To lock a charging plug in its socket, a gear motor has to push a steel bolt 5.6 mm with 5 N, and later draw it back. The motor's shaft, 3 mm across with a flat that leaves 2.5 mm, stands 16.6 mm out of the socket's flange, and a push-on ring at its end keeps the link from sliding off; the bolt is 2.5 mm thick, slides with its underside 10 mm above the flange on a line 18 mm from the shaft, and has a slot 4.4 mm long across its travel and 3.2 mm wide. In the unlocked position a fixed stop 14.3 mm high stands beside the line from shaft to slot, 7.5 mm along it and 2.5 mm off; the link between shaft and bolt works in damp outdoor air at -30 to +40 °C, and 100,000 are needed a year.

Turning has to become a short push, and the slot in the bolt already suits a crank pin. With 18 mm from shaft to pin, a swing of 9° each way gives 2 · 18 · sin 9° = 5.6 mm. The pin drifts sideways by only 0.2 mm, and a 3 mm pin has 1.4 mm of room along the slot. It is 3.1 mm long, to pass right through the bolt.

I mould lever, hub and pin as one piece in PA6-GF30 V0. The arm is 5 mm wide and 2.5 mm thick. At the hub's edge 5 N gives 5 · 14.5 / (2.5 · 5² / 6) = 7 MPa, so the push hardly loads it. Its straight flank meets the stop.

The hub reaches 12.5 mm down beside the bolt, almost to the flange. Its D-shaped bore grips the shaft over 12 mm and is 0.03 mm tighter, so the lever turns without slack. Both ends of the bore widen, which helps the shaft in.

The part in build123d (millimetres):

```python
"""Lock lever. Z = 0 is the arm's underside, 12.8 above the socket's flange, with Z pointing away from the flange; the shaft's axis is at X = Y = 0."""

from math import radians, tan
from build123d import *

WALL = 2.5
RIB_DRAFT = 0.6
LEVER_L = 18
HUB_L = 12.5
HUB_FIT = 12
SHAFT_D = 3
BOLT_T = 2.5
CUT = Mode.SUBTRACT
UNDER_BASE = (Align.CENTER, Align.CENTER, Align.MAX)


def slope(angle):
    return tan(radians(angle))


def post(d, z0, z1, mode=Mode.ADD, draft=RIB_DRAFT):
    """A round boss or cored hole, d across at z0, that narrows toward z1."""
    h = abs(z1 - z0)
    add(Solid.make_cone(d / 2, d / 2 - h * slope(draft), h, Plane((0, 0, z0), x_dir=(1, 0, 0), z_dir=(0, 0, z1 - z0))), mode=mode)


def d_shaft(d):
    with BuildSketch() as section:
        Circle(d / 2)
        split(bisect_by=Plane.XZ.offset(0.5 - d / 2))
    return section.sketch


with BuildPart() as lever:
    with BuildSketch():
        with Locations((LEVER_L / 2, 0)):
            SlotCenterToCenter(LEVER_L, 5)
        Circle(3.5)
    extrude(amount=WALL)
    post(6.6, 0, -HUB_L)
    with Locations((LEVER_L, 0)):
        Cylinder(1.5, BOLT_T + 0.6, align=UNDER_BASE)
    bore = Pos(0, 0, (WALL - HUB_L) / 2) * d_shaft(SHAFT_D - 0.03)
    extrude(bore, amount=HUB_FIT / 2, both=True, mode=CUT)
    for side in (-1, 1):
        extrude(Pos(0, 0, side * HUB_FIT / 2) * bore, amount=side * HUB_L, taper=-RIB_DRAFT, mode=CUT)

result = lever.part
```
